Customers connect their chamber to a dry vacuum pump at the top or at the rear. Both inlets end in the same flange, which must fit standard KF40 clamps and centring rings.

- Datum: the sealing face. ISO 2861 sets the rim at 55 mm diameter, the recess at 41.2 mm and the clamping slope at 15°.
- The inlet pipe, 42.4 mm outside with a 2 mm wall, ends 20 mm behind the datum.
- The cabinet's cover and panel pass over the flange through 61 mm openings.
- A valve and bellows of 5 kg may hang on the rear flange, centred 100 mm in front of the datum.
- The joint is opened by hand and must hold 1 Pa.
- Air, nitrogen and water vapour pass through.
- Two per pump, 3,000 a year.

The standard settles the head: a rim 55 mm across and 3 mm thick, a 15° cone behind it for the clamp, and a recess 41.2 mm wide and 2.5 mm deep for the centring ring. All of it is round, so the flange is turned, from hollow 304 bar to save boring out the middle.

Behind the cone a plain neck continues at the pipe's own 42.4 mm outside and 38.4 mm bore. Gas meets no step, and the butt weld joins two 2 mm walls. The cone ends 4.7 mm behind the sealing face, which leaves 15.3 mm of neck. The weld is thus clear of the clamp, and its heat stays away from the sealing face.

At the weld the hanging load gives 49 N x 120 mm / 2,450 mm³ = 2.4 MPa.

The rim's edges and the recess's mouth are broken by 0.3 mm, since hands and seals touch them. The rim passes the cabinet's openings with 3 mm all round.

The part in build123d (millimetres):

```python
"""Inlet flange."""

import math
from build123d import *

EDGE_BREAK = 0.3
KF40 = (55, 41.2)
KF_RIM = 3
KF_RECESS = 2.5
KF_SLOPE = math.tan(math.radians(15))
INLET_D = 42.4
INLET_WALL = 2
KF40_NECK = 20
INLET_BORE = INLET_D - 2 * INLET_WALL


def turned(*points, mode=Mode.ADD):
    """A profile of (radius, z) revolved about z."""
    with BuildSketch(Plane.XZ, mode=Mode.PRIVATE) as profile:
        Polygon(*points, align=None)
    revolve(profile.sketch, Axis.Z, mode=mode)


def kf_outside(size, tube, neck):
    """From the weld to the sealing face, as (radius, z); both edges of the rim are broken."""
    rim = size[0] / 2
    back = [(r, -KF_RIM - KF_SLOPE * (rim - r)) for r in (tube / 2, rim - EDGE_BREAK)]
    return [(tube / 2, -neck), *back, (rim, EDGE_BREAK - KF_RIM), (rim, -EDGE_BREAK), (rim - EDGE_BREAK, 0)]


def kf_recess(size, bore):
    """From the sealing face into the bore, with both edges broken."""
    recess, floor = size[1] / 2, -KF_RECESS
    return [(recess + EDGE_BREAK, 0), (recess, -EDGE_BREAK), (recess, floor), (bore / 2 + EDGE_BREAK, floor), (bore / 2, floor - EDGE_BREAK)]


size = KF40
tube = INLET_D
bore = INLET_BORE
neck = KF40_NECK

with BuildPart() as flange:
    turned(*kf_outside(size, tube, neck), *kf_recess(size, bore), (bore / 2, -neck))

result = flange.part
```
